- Takes the heat of a drone's motor driver down to the motor's metal base, and lets the motor be clamped without squeezing the nylon floor between.
- Datum: motor axis, z up; x along the arm, outward.
- Nylon floor: z -25 to -22, with holes at ±13, ±7: one of 6.7 mm, three of 7.1. The motor base lies against its underside, with M3 threads there.
- The shaft's screw head, 7.6 mm, rises to z -21 on the axis.
- Driver board: underside z -2, M2 screws at x 20, y ±6.5. Its switches stand 1.2 mm below it, beyond x 3.7. It needs 0.6 mm of gap filler.
- Three motor leads rise at x 19, y 0, in an 8 mm way.
- Room: x -17 to 27, y ±10.8; behind x -2 only up to z -14.
- Motor: 44 N thrust, 1.3 N m peak.
- 400 a year.

Clamp and heat path can be the same metal. Four 6.5 mm feet go through the floor and stand on the motor base at z -25, so the M3 screws squeeze aluminium only. One foot locates in the tight hole. The 2.5 mm plate stays 0.3 mm off the floor, for a bed of epoxy.

I mill it from 6061 as a side profile 21 mm wide, then work it from below and above. A 3 mm web carries the heat: 13.7 mm / (167 W/m K x 63 mm²) is about 1.3 K per watt. Fillets of 3.5 mm widen its ends.

The head is stepped, 0.6 mm under the board and 0.6 mm under its switches. It ends at x 10, so a key still reaches the front motor screws.

The board is screwed to a wall at x 18 to 22, which the 8 mm lead hole splits into two posts. A 10 mm recess clears the shaft's screw by 0.5 mm.

The part in FreeCAD (millimetres):

```python
"""Driver sink. Its feet reach through the mount's floor and stand on the motor's base: the motor screws clamp metal on metal, and the bridge's heat follows them out into the rotor's wash."""

import FreeCAD as App
import Part
from FreeCAD import Vector

ESC_Z = -2
ESC_HOLES = [(20, 6.5), (20, -6.5)]
POD_FOOT = -25
POD_FLOOR = -22
MOTOR_SCREWS = [(x, y) for x in (-13, 13) for y in (-7, 7)]
PHASE_X = 19
PHASE_D = 8
SINK_X, SINK_W, SINK_T, SINK_BED, FOOT_D, SINK_POSTS = (-16.5, 22), 21, 2.5, 0.3, 6.5, (18, 22)  # the motor driver's heat sink
SINK_WEB, SINK_STEP, SINK_HEAD, SINK_R, SINK_RECESS = (-1, 2), 3.2, (10, -5.5), 3.5, (10, 1.2)  # head: end and underside; recess over the shaft's screw
FILLER_T = 0.6
SWITCH_H = 1.2
SINK_Z = (POD_FLOOR + SINK_BED, POD_FLOOR + SINK_BED + SINK_T)
G18 = 9.73
G18_CORE = 8.8
G14 = 13.16
G14_CORE = 11.8
UP = Vector(0, 0, 1)
DOWN = Vector(0, 0, -1)
CLEAR = {2.2: 2.5, 2.9: 3.3, 3: 3.4, 4: 4.5}
CORE = {2: 1.6, 3: 2.5, 4: 3.3, 6: 5, G18: G18_CORE, G14: G14_CORE}


def cylinders(points, way, d, length):
    """A cylinder from each point along way."""
    return [Part.makeCylinder(d / 2, length, p, way) for p in points]


def boss(part, points, way, d, length):
    """A round boss from each point along way."""
    return part.multiFuse(cylinders(points, way, d, length)).removeSplitter()


def hole(part, points, way, d, depth):
    """A flat-bottomed hole from each point along way."""
    return part.cut(cylinders(points, way, d, depth))


def tapped(part, points, way, d, depth, drilled):
    """Tapped holes: the thread at its major diameter, the tap drill beyond it."""
    part = hole(part, points, way, d, depth)
    return hole(part, points, way, CORE[d], drilled)


def at_z(points, z):
    return [Vector(x, y, z) for x, y in points]


def sink_side():
    """The driver sink from the side, without its feet: plate, web and head, and the wall that the board is screwed to."""
    (tail, nose), (low, high), (back, front), (end, under), (post, _) = SINK_X, SINK_Z, SINK_WEB, SINK_HEAD, SINK_POSTS
    top, step = ESC_Z - FILLER_T, ESC_Z - FILLER_T - SWITCH_H
    points = [(tail, low), (nose, low), (nose, ESC_Z), (post, ESC_Z), (post, high), (front, high), (front, under), (end, under), (end, step), (SINK_STEP, step), (SINK_STEP, top), (back, top), (back, high), (tail, high)]
    outline = Part.makePolygon([Vector(x, -SINK_W / 2, z) for x, z in points + points[:1]])
    side = Part.Face(outline).extrude(Vector(0, SINK_W, 0))
    # the web's inside corners, which run across the sink
    corners = [
        e for e in side.Edges
        if abs(e.CenterOfMass.y) < 1e-3
        and back - 1e-3 < e.CenterOfMass.x < front + 1e-3
        and e.CenterOfMass.z < under + 1e-3
        and e.CenterOfMass.z > low + 1e-3
    ]
    return side.makeFillet(SINK_R, corners)


low, high = SINK_Z
sink = sink_side()
sink = boss(sink, at_z(MOTOR_SCREWS, low), DOWN, FOOT_D, low - POD_FOOT)
sink = hole(sink, at_z(MOTOR_SCREWS, high), DOWN, CLEAR[3], high - POD_FOOT)
sink = hole(sink, [Vector(0, 0, low)], UP, *SINK_RECESS)
sink = hole(sink, [Vector(PHASE_X, 0, low)], UP, PHASE_D, ESC_Z - low)
sink = tapped(sink, at_z(ESC_HOLES, ESC_Z), DOWN, 2, 5.5, 7)

result = sink
Part.show(result)
```
